The head of a pressed-in pin on a robot's wrist has an open M12 thread in its middle, which a puller uses when the pin is changed. Until then it must be covered against dust and paint. The head is flat and 64 mm across, with two M6 threads 17 mm to either side of the centre. The cover sees no load, but hands and hoses brush past it, and a fitter must be able to take it off with ordinary tools. We need 100 a year.

Nothing loads this cover, so 2 mm sheet steel is enough. It is a strip of 56 x 22 mm with two 6.6 mm holes, 34 mm apart.

The width covers the M12 thread with 5 mm to spare on each side. With 10 mm corners, the farthest point is 28 mm from the centre, so the plate stays inside the 64 mm head and nothing catches on it. A full disc would cover no more of what matters.

It is laser-cut, tumbled to take off the sharp edges, and painted.

CAD program (FreeCAD, mm):

```python
"""Pin plate."""

import FreeCAD as App
import Part
from FreeCAD import Vector

COVER_THICK = 2
CLEARANCE = {3: 3.4, 4: 4.5, 5: 5.5, 6: 6.6, 8: 9, 10: 11, 12: 13.5, 16: 17.5, 20: 22, 24: 28}
PIN_PLATE, PIN_PLATE_SCREWS = (56, 22), [(-17, 0), (17, 0)]  # over the puller's thread in the wrist's pin
size = PIN_PLATE
corner = 10
thickness = COVER_THICK
screws = PIN_PLATE_SCREWS
screw = 6

sheet = Part.makeBox(size[0], size[1], thickness, Vector(-size[0] / 2, -size[1] / 2, 0))
sheet = sheet.makeFillet(corner, [e for e in sheet.Edges if e.BoundBox.ZLength > thickness / 2])
for x, y in screws:
    sheet = sheet.cut(Part.makeCylinder(CLEARANCE[screw] / 2, thickness + 2, Vector(x, y, -1)))

result = sheet
Part.show(result)
```
